Wanted: the bottom plate of a rail cart's main beam, between its two wheel housings. Datum is the beam's middle; heights are above the rail top.

- The beam's side plates are 20 thick, stand 200 apart inside, and reach from 245 to 458 high. A top flange of 240 x 30 lies on them.
- The housings' end plates are 1450 apart.
- Cross ribs at 0 and 480 to either side have their lower edges at 280 and aren't welded to this plate.
- The beam takes up to 23 kN m of bending, with this side in tension.
- Water that gets into the beam must run out.
- Made for 60 carts a year, two in each.

This plate closes the beam to a box, which makes it stiff in twist, and it takes part of the tension. It is 200 x 1450, to fit between the side plates and housings, and 20 thick.

With it the beam's second moment is about 150 x 10⁶ mm⁴, and its underside lies 119 below the neutral axis. The stress there is 23 x 10⁶ x 119 / 150 x 10⁶ = 18 MPa. Strength alone would allow less, but 20 lets it be cut from the same S235 sheet as the side plates. Those reach 15 below it and leave a corner for fillet welds from outside.

Four drain holes of 20 lie 240 and 600 either side of the middle, one in each chamber between ribs and housings. With the inner two alone, water from the outer chambers would have to creep under the unwelded ribs. But the ribs' edges and the plate's top both lie at 280, which leaves no sure gap, so water could stand in both outer chambers. The plate is laser-cut, holes included.

CAD program (build123d, mm):

```python
"""Middle flange. Y runs along the beam; z = 0 is the plate's underside, 260 above the rail top."""

from build123d import *

WHEELBASE = 1900
AXLE_Y = WHEELBASE / 2
SIDES = (1, -1)
BEAM_W = 240
PLATE_T = 20
BEAM_GAP = BEAM_W - 2 * PLATE_T
HOUSING_L = 450
HOUSING_NEAR = AXLE_Y - HOUSING_L / 2
DRAIN_D = 20
BEAM_RIB_PITCH = 480
OUTER_DRAIN_Y = 600  # between the last rib and the housing


def both_sides(half):
    """An outline that is symmetric about x = 0, from its right half."""
    return [*half, *((-x, *rest) for x, *rest in reversed(half))]


def outline(points):
    """A closed outline through (x, y) or (x, y, corner radius)."""
    with BuildSketch() as sketch:
        with BuildLine():
            Polyline(*(p[:2] for p in points), close=True)
        make_face()
        for x, y, r in (p for p in points if len(p) > 2):
            fillet(sketch.vertices().sort_by_distance((x, y, 0))[0], r)
    face = sketch.sketch.face()
    return face if face.normal_at().Z > 0 else -face


def disc(d, z0, z1, at=((0, 0),), mode=Mode.ADD):
    with Locations(*((x, y, (z0 + z1) / 2) for x, y in at)):
        Cylinder(d / 2, abs(z1 - z0), mode=mode)


def holes(d, z0, z1, at=((0, 0),)):
    disc(d, z0, z1, at, Mode.SUBTRACT)


def block(length, width, z0, z1, at=((0, 0),), r=0, mode=Mode.ADD):
    faces = [Pos(x, y, z0) * outline([(*p, r) if r else p for p in both_sides([(length / 2, -width / 2), (length / 2, width / 2)])]) for x, y in at]
    extrude(faces, z1 - z0, dir=(0, 0, 1), mode=mode)


with BuildPart() as p:
    block(BEAM_GAP, 2 * HOUSING_NEAR, 0, PLATE_T)
    holes(DRAIN_D, 0, PLATE_T, [(0, s * y) for s in SIDES for y in (BEAM_RIB_PITCH / 2, OUTER_DRAIN_Y)])  # one for each chamber

result = p.part
```
